Two toothed belts lift the mast of a gantry robot, and their lower ends need a fixed point between its two steel columns. The columns' inner faces are 500 mm apart. From the middle between them, the belts run upright at 138 mm to either side, with their backs against the anchor's face. A clamp 140 mm high, 170 mm wide and 20 mm thick presses each belt on, over strips 3.8 mm thick; its M10 screws sit at heights of 0 and 42 mm up and down, and 69 mm either side of the belt's centre. Each belt pulls upward with up to 17 kN. The yearly need is 12.

This is a short beam between two columns, loaded in its own plane. A flat plate on edge is the simplest form: 500 mm long to fill the gap, 180 mm high and 20 mm thick, laser cut from S355 and welded to both columns.

Each 17 kN acts 112 mm from a column, which makes 1.9 kN m. Less its screw holes, the section of 20 x 180 mm sees about 19 MPa, so strength doesn't set the size. The height does: it gives the 140 mm clamps 20 mm of plate above and below.

The thickness comes from the screws. An M10 x 40 passes 20 mm of clamp and 3.8 mm of strip, and its remaining 16 mm finds full thread. Twelve tapped holes match the two clamps, so belts can be changed from one side, without nuts behind the plate.

The model, in build123d:

```python
"""Foot anchor, drawn lying flat about its middle: x is its height, y runs from column to column, and the belts' backs lie against the face at z = 0."""

from collections import namedtuple
from build123d import *

Stock = namedtuple("Stock", "w h wall", defaults=[0])  # a hollow section, or a solid bar if it has no wall
LIFT_BELT_Y = 138
LIFT_CLAMP_W = 170
CLAMP_BOLT_X = (-42, 0, 42)
CLAMP_BOLT_EDGE = 16
COLUMN = Stock(200, 100, 8)
COLUMN_Y = 300
FOOT_ANCHOR_H = 180
FOOT_ANCHOR_T = 20
COLUMN_IN = COLUMN_Y - COLUMN.h / 2
UP, DOWN, RIGHT, LEFT, BACK, FRONT = (Vector(v) for v in ((0, 0, 1), (0, 0, -1), (1, 0, 0), (-1, 0, 0), (0, 1, 0), (0, -1, 0)))
BOTH = (-1, 1)


def about(middle, size):
    return middle - size / 2, middle + size / 2


def clamp_bolts(width, rows=(0,)):
    return [(u, y + s * (width / 2 - CLAMP_BOLT_EDGE)) for y in rows for u in CLAMP_BOLT_X for s in BOTH]


LIFT_CLAMP_BOLTS = clamp_bolts(LIFT_CLAMP_W, about(0, 2 * LIFT_BELT_Y))
outline = (FOOT_ANCHOR_H, 2 * COLUMN_IN)
t = FOOT_ANCHOR_T
holes = [(10, LIFT_CLAMP_BOLTS)]
corner = 0

with BuildPart() as flat:
    with BuildSketch() as shape:
        Rectangle(*outline) if isinstance(outline, tuple) else Polygon(*outline, align=None)
        if corner:
            fillet(shape.vertices(), corner)
        for d, places in holes:
            with Locations(*places):
                Circle(d / 2, mode=Mode.SUBTRACT)
    extrude(amount=t, dir=UP)

result = flat.part
```
